This foot hides the left drive wheel of a toy crocodile and gives it a leg. Measure from the robot's middle plane, the floor and the axle line: the tyre is 40 mm in diameter and 8 mm wide, centred 35.5 mm out and 20 mm up. The belly's flank is 46.6 mm out at its rim, 44 mm up, and slopes inward below. The rim has a notch 12.2 mm wide with its floor 42 mm up, centred over the axle, which the upper shell covers at 44 mm. Nothing may come lower than 5 mm above the floor or further out than 65 mm. The robot weighs 0.55 kg and bumps into furniture indoors; 60,000 feet are needed a year.

The wheel has to turn freely behind something that looks like a leg. I use a hood of 2 mm ABS, injection moulded, that arches round the tyre's outer side with an outside radius of about 24.5 mm. Its inside stands about 2 mm clear of the tread's outline. The outer face is 58 mm out and the lower edge 6 mm up, so the foot clears a flat floor.

The hood's inner edge follows the belly's flank with a gap of 0.1 mm. A tab 12 mm wide and 2 mm thick lies in the rim's notch. The upper shell traps it there, so a bump loads the tab as well as the glue.

Three toes and a heel are domes of 4 mm radius. They are cored from behind, because solid ones would sink at the surface. The cores follow the domes and leave about 2 mm of wall at their fronts and tops, as in the hood. Cores that stopped 1.6 mm further back would leave about 3.6 mm at the fronts, and the domes could still sink. The thin ends of the hood's walls are cut off square. A raised band runs along the body side.

The part in CadQuery (millimetres):

```python
"""Front left foot. x = 0 is the robot's middle plane, with its left at -x, and z = 0 is the floor; the head points to +y and the axle line lies at y = 72."""

import math
import cadquery as cq

WALL = 2
DRAFT = 1
PIN_DRAFT = 0.6
GAP = 0.1  # between mouldings that only meet
BELLY_Z = 5
SEAM_Z = 44
PROUD, CUFF_H = 1.1, 1.3  # the green belly laps round the edge of the white back
SEAM_LINE = [(0, 109), (16, 107), (29, 100.5), (38.5, 91), (44.5, 78), (47, 62), (47, 46), (45, 28), (43.3, 10), (43, -6), (44, -22), (45.2, -38), (45.2, -51), (43.5, -63), (40, -74), (34.5, -84), (25, -93), (12, -98), (0, -99)]
BELLY_LINE = [(0, 93), (11, 92.5), (21, 90), (28, 84), (32, 74), (34, 61), (35, 46), (35, 28), (35, 10), (35, -6), (35, -22), (35, -38), (34.5, -50), (32, -59), (28, -66), (22.5, -71.5), (15.5, -75), (7.5, -76.5), (0, -77)]
BILGE = [(0.03, 0.2), (0.12, 0.55), (0.4, 0.92)]
STERN = [(0.16, 0.2), (0.4, 0.55), (0.68, 0.92)]
FOOT_Y = 72
FOOT_R, FOOT_Z, FOOT_TAB_W, FOOT_SPLAY = 24.5, 6, 12, 5.5
FOOT_PROFILE = [(22, 0), (34, 0), (46, 0), (53, 1.5), (57.3, 8), (58, 17)]  # x, how far inside the arch
FOOT_ROOT = (39, 28)  # where the hood's walls end, toward the waist and away from it
TOES = [(38, 96), (44.5, 96), (50.5, 94)]
HEELS = [(47, 48)]
TOE_R, TOE_H = 4, 11
FOOT_BAND = (3.5, 0.6)  # the raised band where each foot meets the body: width, height
HULL_X = 46.6  # the belly's rim above the foot


def tan(degrees):
    return math.tan(math.radians(degrees))


def block(x0, x1, y0, y1, z0, z1, draft=PIN_DRAFT):
    """A block that has its size at z0 and narrows toward z1."""
    return (
        cq.Workplane("XY", origin=((x0 + x1) / 2, (y0 + y1) / 2, z0))
        .rect(x1 - x0, y1 - y0)
        .extrude(z1 - z0, taper=draft)
    )


def relaxed(points):
    """Points along the smooth curve that runs from the first of points to the last, close by the others."""
    p = [points[0] * 2 - points[1], *points, points[-1] * 2 - points[-2]]
    return [v for a, b, c, d in zip(p, p[1:], p[2:], p[3:]) for v in ((a + b * 4 + c) / 6, (a + (b + c) * 23 + d) / 48)] + [p[-2]]


def rib(start, end, shares):
    a, b = cq.Vector(start), cq.Vector(end)
    return [a, *(cq.Vector(a.x + (b.x - a.x) * f, a.y + (b.y - a.y) * f, a.z + (b.z - a.z) * g) for f, g in shares), b]


def flipped(p):
    return cq.Vector(-p.x, p.y, p.z)


def spacing(rings):
    spots = [0.0]
    for i in range(len(rings[0]) - 1):
        spots.append(spots[-1] + sum((r[i + 1] - r[i]).Length for r in rings) / len(rings))
    return spots


def loop(half, spots):
    """A smooth closed outline through a right half that starts and ends on x = 0."""
    ways = [cq.Vector(half[1].x / spots[1], 0, 0), cq.Vector(-half[-2].x / (spots[-1] - spots[-2]), 0, 0)]
    right = cq.Edge.makeSpline(list(half), tangents=ways, parameters=spots, scale=False)
    left = cq.Edge.makeSpline([flipped(p) for p in half[::-1]], tangents=ways[::-1], parameters=[spots[-1] - s for s in spots[::-1]], scale=False)
    return cq.Wire.assembleEdges([right, left])


def skin(ribs, inset=0, mirrored=True):
    """A smooth solid over ribs that run from a flat rim to a flat cap. With inset it lies so far inside, and runs past the rim."""
    net = [[cq.Vector(p) for p in ring] for ring in zip(*ribs)]
    spots = spacing(net)
    if inset:
        rim, cap = [(r[len(r) // 2] - r[0]).cross(r[-1] - r[0]).normalized() for r in (net[0], net[-1])]
        hand, inner = math.copysign(1, rim.dot(net[-1][0] - net[0][0])), []
        for k, r in enumerate(net):
            row = [flipped(r[1]), *r, flipped(r[-2])] if mirrored else [r[0] * 2 - r[1], *r, r[-1] * 2 - r[-2]]
            along = [(p - a).normalized() + (b - p).normalized() for a, p, b in zip(row, r, row[2:])]
            legs = [[t.cross(q - p).normalized() for t, p, q in zip(along, net[j], net[j + 1])] for j in (max(k - 1, 0), min(k, len(net) - 2))]
            inner.append([p - (m + n).normalized() * (inset * hand / math.sqrt((m + n).Length / 2)) for p, m, n in zip(r, *legs)])
        inner[0] = [p - (q - p) * ((rim.dot(p - net[0][0]) + hand) / rim.dot(q - p)) for p, q in zip(*inner[:2])]
        inner[-1] = [p - cap * (cap.dot(p - net[-1][0]) + inset * hand) for p in inner[-1]]
        net = inner
    rings = list(zip(*map(relaxed, zip(*net))))
    if mirrored:
        wires = [loop(r, spots) for r in rings]
    else:
        wires = [cq.Wire.assembleEdges([cq.Edge.makeSpline(list(r), parameters=spots), cq.Edge.makeLine(r[-1], r[0])]) for r in rings]
    return cq.Workplane(obj=cq.Solid.makeLoft(wires))


def grown(half, by, z=0):
    """The points of a right half outline, moved outward, at the height z."""
    p = [cq.Vector(x, y, z) for x, y in half]
    p = [flipped(p[1]), *p, flipped(p[-2])]
    return [b + cq.Vector(0, 0, 1).cross((b - a).normalized() + (c - b).normalized()).normalized() * by for a, b, c in zip(p, p[1:], p[2:])]


def belly_skin(inset=0):
    ribs, hip, stern = [], SEAM_LINE[-6][1], SEAM_LINE[-1][1]
    for seam, belly in zip(grown(SEAM_LINE, PROUD, SEAM_Z + CUFF_H), BELLY_LINE):
        aft = min(max((seam.y - hip) / (stern - hip), 0), 1)
        ribs.append(rib(seam, (*belly, BELLY_Z), [(f + (s - f) * aft, g) for (f, g), (s, _) in zip(BILGE, STERN)]))
    return skin(ribs, inset)


def foot_skin(inset=0):
    """The hood of a right foot: an arch over the hip, on legs that run on below the floor."""
    hip = SEAM_Z - FOOT_R
    legs = [[[(x, way * (FOOT_R - d + (hip - z) * tan(FOOT_SPLAY)), z) for x, d in FOOT_PROFILE] for z in (-4, 5, 14)] for way in (1, -1)]
    arch = [[(x, (FOOT_R - d) * math.cos(math.radians(a)), hip + (FOOT_R - d) * math.sin(math.radians(a))) for x, d in FOOT_PROFILE] for a in range(10, 180, 20)]
    return skin([[(x - (z - FOOT_Z) * tan(1.5), y + FOOT_Y, z) for x, y, z in r] for r in legs[0] + arch + legs[1][::-1]], inset, mirrored=False)


def toe(at, radius, high):
    return (
        cq.Workplane("XZ")
        .moveTo(0, FOOT_Z - 2)
        .lineTo(radius, FOOT_Z - 2)
        .ellipseArc(radius, high + 2, 0, 90)
        .close()
        .revolve(360, (0, 0, 0), (0, 1, 0))
        .rotate((0, 0, 0), (0, 0, 1), 200)
        .translate(at)
    )


def foot_hood(inset=0):
    hood = foot_skin(inset)
    if not inset:
        band = foot_skin(-FOOT_BAND[1]).intersect(block(0, HULL_X + FOOT_BAND[0], -120, 120, 0, SEAM_Z + 5, DRAFT))
        hood = hood.union(band)
    for x, y in TOES + HEELS:  # toes and heel are cored from behind, to about the hood's wall at front and top
        at = cq.Vector(x, y, -0.2 * inset) + cq.Vector(36 - x, FOOT_Y - y, 0).normalized() * (0.2 * inset)
        hood = hood.union(toe(at, TOE_R - 0.8 * inset, TOE_H - 0.8 * inset))
    return hood


near, far = FOOT_ROOT

right_foot = (
    foot_hood()
    .cut(foot_hood(WALL))
    .cut(block(0, 80, -120, 120, -10, FOOT_Z, 0))
    # the belly, and the thin ends of the hood's walls
    .cut(belly_skin(-GAP))
    .cut(block(0, near, FOOT_Y - 40, FOOT_Y + 5, 0, SEAM_Z + 5))
    .cut(block(0, far, FOOT_Y, FOOT_Y + 40, 0, SEAM_Z + 5))
    # keyed between the shells
    .union(block(HULL_X - 5, HULL_X + 2, FOOT_Y - FOOT_TAB_W / 2, FOOT_Y + FOOT_TAB_W / 2, SEAM_Z - WALL, SEAM_Z, 0))
)

result = right_foot.mirror("YZ")
```
